- Joins the front module of a platform cart to its main frame. 40 a year.
- Heights are from the floor, widths from the centreline.
- Behind it: two rail ends, 38.1 mm wide, outer faces at 302, heights 97 to 179.5. Two posts, 50.8 mm wide, stand on them with the same outer faces.
- Ahead of it: two side walls, 6.35 mm thick, outer faces at 302, heights 140 to 341.5; a floor plate with its underside at 232.3; two ribs under that, 66 to 72.4 each side, down to 214.
- On top: a removable cover, underside at 346.6.
- Two cable grommets for 38 mm holes, at height 262, 165 to the left and 225 to the right.
- Load: 7.75 kN upward from the front axle, 412 mm ahead; 6.7 kN downward on the top edge from the cover, when the whole payload of 1,361 kg stands in the cover's middle.
- Every kilogram counts: the cart is over its mass budget.

Everything here meets a flat face, so one laser-cut S235 plate does the job, with both grommet holes cut in the same pass. It is 604 mm wide and 6.35 mm thick, and its top at 346.6 carries the cover's rear edge.

The side walls ahead line up with the rails and posts behind. The axle's bending moment therefore passes mostly straight through the plate, which is squeezed or pulled rather than bent.

Low down in the middle nothing is attached. I cut an arch there, 500 mm wide and up to height 178, which saves 500 x 82 x 6.35 mm of steel, or 2.0 kg. It leaves a 52 mm leg behind each side wall, wider than the 38.1 mm rail end that it has to cover.

Above the arch a web 169 mm high remains. It backs the floor plate and its ribs, and in shear it sees only about 7,750 / ((169 - 38) x 6.35) = 9 MPa, at a grommet hole. Between the posts, 502 mm apart, the cover's 6.7 kN bends it to at most 6,700 x 502 / 4 / (6.35 x 169² / 6) = 28 MPa, far below the 235 MPa at which S235 yields. The arch's upper corners have a 30 mm radius to avoid a sharp notch.

The part in CadQuery (millimetres):

```python
"""Bulkhead, lying flat: x runs to the cart's right from the centreline, y up from the bottom edge, which is 96 above the floor, and z rearward from the front face."""

import cadquery as cq

PLATE_5 = 4.76
PLATE_6 = 6.35
HALF = 302
FRAME_TOP = 345
DECK_TOP = FRAME_TOP + PLATE_6
BULKHEAD_BOTTOM = 96
BULKHEAD_ARCH = (250, 178)  # half width, and height of its top from the floor
GROMMETS = [(-165, 262), (225, 262)]  # from the centreline, plus to the right, and height from the floor
GROMMET_HOLE = 38
FRONT_TOP = DECK_TOP - PLATE_5


def datum(x, y):
    """A workplane in the cart's own measures, for a flat piece whose origin lies at x, y."""
    return cq.Workplane("XY", origin=(-x, -y, 0))


arch, crown = BULKHEAD_ARCH
opening = (
    datum(0, BULKHEAD_BOTTOM)
    .moveTo(0, crown / 2)
    .rect(2 * arch, crown)
    .extrude(PLATE_6)
    .edges("|Z")
    .fillet(30)
)

wall = (
    datum(0, BULKHEAD_BOTTOM)
    .moveTo(0, (BULKHEAD_BOTTOM + FRONT_TOP) / 2)
    .rect(2 * HALF, FRONT_TOP - BULKHEAD_BOTTOM)
    .extrude(PLATE_6)
    .cut(opening)
    .edges("|Z")
    .edges("<Y or >Y")
    .fillet(6)
)

grommet_holes = (
    datum(0, BULKHEAD_BOTTOM)
    .pushPoints(GROMMETS)
    .circle(GROMMET_HOLE / 2)
    .extrude(PLATE_6)
)

result = wall.cut(grommet_holes)
```
